Two flexible conduits bring cables and air to a painting robot's forearm. Your part is the box on the forearm's side where they end and turn inward.

Coordinates are from the elbow axis: x negative toward the gun, y out from the forearm's middle, z up. The forearm's pad is flat at y = 125, from x = -272 to -146 and z = -24 to 90, plus a 1.6 mm seal. Its window runs from x = -250 to -168 and z = -4 to 74. Screws can only come from inside the forearm, through 12.5 mm of wall. Ahead of the pad the forearm's side draws in, from y = 122 at x = -325 to y = 99 at x = -430, and a fairing on it stands ahead of x = -439, out to y = 168.

The conduits arrive from behind, at x = -140, z = 26, y = 172 and 258. Each fitting has an 84 mm square flange, cable and air holes within a 56 mm circle, and four M4 screws on a 72 mm square.

Harnesses of 18 and 14 mm must be drawn in by hand. Allow a 300 N pull on each conduit if it snags, and 1.5 kPa inside. Paint settles on top. 300 a year.

The fittings set the width: the outer flange ends at y = 300, so the box ends at 305. A sand casting in A356 gives the sloping hollow shape with thick places only where screws go; a folded box would need welded seams that hold air.

The wall behind the fittings is 14 mm thick for their M4 threads, the slanted front is 7, and the outer side and the roof are 5. The roof falls outward at about 22° and the front tapers toward the forearm, so overspray has no flat top to settle on.

The box is tapped M8 in four lugs, because the screws come from inside the forearm. Two snagged conduits pull 600 N about 88 mm from the pad, or 53 N m. Across the 102 mm between the screws that is about 260 N each.

A large opening underneath, with nine M5 threads round it for a lid, lets a hand draw the harnesses round the corner. It faces down, away from falling paint.

The part in CadQuery (millimetres):

```python
"""Forearm conduit box."""

import math
import cadquery as cq

PRINT = 25  # how far a cored opening runs on past its face
GASKET_GAP = 1.6
PITCH = {4: 0.7, 5: 0.8, 8: 1.25}


def rounded(work, corners, inset=0, least=2):
    """The outline inside corners (u, v, radius), anticlockwise, drawn in by inset."""
    for k, (u, v, r) in enumerate(corners):
        here = cq.Vector(u, v)
        a = (here - cq.Vector(*corners[k - 1][:2])).normalized()
        b = (cq.Vector(*corners[(k + 1) % len(corners)][:2]) - here).normalized()
        before, after = cq.Vector(a.y, -a.x), cq.Vector(b.y, -b.x)
        radius = max(r - inset, least) if a.cross(b).z > 0 else -max(r + inset, least)
        centre = here - (before + after) * ((inset + radius) / (1 + a.dot(b)))
        start, middle, end = [centre + n * radius for n in (before, (before + after).normalized(), after)]
        work = work.lineTo(start.x, start.y) if k else work.moveTo(start.x, start.y)
        work = work.threePointArc((middle.x, middle.y), (end.x, end.y))
    return work.close()


def oblong(u0, u1, v0, v1, r):
    return [(u0, v0, r), (u1, v0, r), (u1, v1, r), (u0, v1, r)]


def along_rim(corners, inset, count):
    """Evenly spaced screw places round an outline."""
    rim = cq.Face.makeFromWires(rounded(cq.Workplane("XY"), corners, inset).val()).outerWire()
    return [(round(p.x), round(p.y)) for p in rim.positions([(k + 0.25) / count for k in range(count)])]


def tapped(work, points, d, depth):
    """The room that tapped holes take, below the workplane."""
    r, core, end = d / 2, d / 2 - PITCH[d] / 2, depth + 2 * PITCH[d]
    cutter = (
        cq.Workplane("XZ")
        .polyline([(0, 0), (r, 0), (r, -depth), (core, -depth), (core, -end), (0, -end - 0.6 * core)])
        .close()
        .revolve(360, (0, 0, 0), (0, 1, 0))
        .val()
    )
    return work.pushPoints(points).eachpoint(lambda place: cutter.moved(place), True)


COVER_WALL = 5
FITTING_BORE = 56
FITTING_SCREWS = [(u, v) for u in (-36, 36) for v in (-36, 36)]

SIDE_Y = 125
WEDGE_X0 = -437
WEDGE_X1 = -140
WEDGE_Y = 305
WEDGE_Z0 = -28
WEDGE_ROOF = [(80, WEDGE_Z0, 2), (WEDGE_Y, WEDGE_Z0, 6), (WEDGE_Y, 88, 14), (80, 178, 2)]
WEDGE_PAD = oblong(-272, -146, -24, 90, 10)
WEDGE_WINDOW = oblong(-250, -168, -4, 74, 12)
WEDGE_SCREWS = [(x, z) for x in (-260, -158) for z in (-12, 46)]
WEDGE_Y0 = SIDE_Y + GASKET_GAP
WEDGE_PLAN = [(WEDGE_X0, 102, 3), (-325, WEDGE_Y0 + 1, 40), (WEDGE_X1, WEDGE_Y0 + 1, 3), (WEDGE_X1, WEDGE_Y + 2, 10), (-243, WEDGE_Y + 2, 20), (WEDGE_X0, 169, 3)]
WEDGE_LID, WEDGE_LID_RIM = [(-386, 150, 8), (-152, 150, 8), (-152, 297, 8), (-244, 297, 14), (-386, 196, 8)], 17  # underneath; the harnesses are drawn in through it
WEDGE_LID_SCREWS = along_rim(WEDGE_LID, 8, 9)
FOREARM_FITTINGS = [(y, 26) for y in (258, 172)]


def wedge_eaves(radius=10):
    """What a round takes off the edge between the roof and the slanted side."""
    (y0, z0, _), (y1, z1, _) = WEDGE_ROOF[2:]
    start, end = [cq.Vector(x, y, z0 + (z1 - z0) * (y - y0) / (y1 - y0)) for x, y, _ in WEDGE_PLAN[4:]]
    along = (end - start).normalized()
    side = along.cross(cq.Vector(0, 0, 1)).normalized()
    roof = cq.Vector(0, z1 - z0, y0 - y1).normalized()
    centre = start - along * 40 - (side + roof) * (radius / (1 + side.dot(roof)))
    arc = [centre + normal * radius for normal in (side, (side + roof).normalized(), roof)]
    tip = centre + (side + roof) * (2 * radius)
    corner = cq.Wire.assembleEdges([
        cq.Edge.makeThreePointArc(*arc),
        cq.Edge.makeLine(arc[2], tip),
        cq.Edge.makeLine(tip, arc[0]),
    ])
    return cq.Workplane(obj=cq.Solid.extrudeLinear(corner, [], end - start + along * 80))


def wedge_outside():
    plan = rounded(cq.Workplane("XY", origin=(0, 0, WEDGE_Z0 - 5)), WEDGE_PLAN).extrude(190 - WEDGE_Z0 + 5)
    roof = rounded(cq.Workplane("YZ", origin=(-600, 0, 0)), WEDGE_ROOF).extrude(600)
    pad = rounded(cq.Workplane("XZ", origin=(0, WEDGE_Y0, 0)), WEDGE_PAD).extrude(-6)
    return plan.intersect(roof).cut(wedge_eaves()).union(pad)


def wedge_room():
    plan = rounded(cq.Workplane("XY", origin=(0, 0, WEDGE_Z0)), WEDGE_PLAN, COVER_WALL + 2).extrude(190 - WEDGE_Z0)
    roof = rounded(cq.Workplane("YZ", origin=(-600, 0, 0)), WEDGE_ROOF, COVER_WALL).extrude(WEDGE_X1 - 14 + 600)
    bosses = cq.Workplane("XZ", origin=(0, WEDGE_Y0, 0)).pushPoints(WEDGE_SCREWS).circle(22 / 2).extrude(-24)
    lid_seat = rounded(cq.Workplane("XY", origin=(0, 0, WEDGE_Z0)), WEDGE_LID, -4).extrude(13)
    window = rounded(cq.Workplane("XZ", origin=(0, WEDGE_Y0 - PRINT, 0)), WEDGE_WINDOW).extrude(-(PRINT + 30))
    lid_opening = rounded(cq.Workplane("XY", origin=(0, 0, WEDGE_Z0 - PRINT)), WEDGE_LID, WEDGE_LID_RIM).extrude(PRINT + 20)
    fittings = (
        cq.Workplane("YZ", origin=(WEDGE_X1 - 20, 0, 0))
        .pushPoints(FOREARM_FITTINGS)
        .circle((FITTING_BORE + 2) / 2)
        .extrude(20 + PRINT)
    )
    return plan.intersect(roof).cut(bosses).cut(lid_seat).union(window).union(lid_opening).union(fittings)


window_holes = tapped(cq.Workplane("XZ", origin=(0, WEDGE_Y0, 0)), WEDGE_SCREWS, 8, 17)
lid_holes = tapped(cq.Workplane("YX", origin=(0, 0, WEDGE_Z0)), [(y, x) for x, y in WEDGE_LID_SCREWS], 5, 8.5)
fitting_holes = tapped(
    cq.Workplane("YZ", origin=(WEDGE_X1, 0, 0)),
    [(y + u, z + v) for y, z in FOREARM_FITTINGS for u, v in FITTING_SCREWS],
    4,
    10,
)

result = wedge_outside().cut(wedge_room()).cut(window_holes).cut(lid_holes).cut(fitting_holes)
```
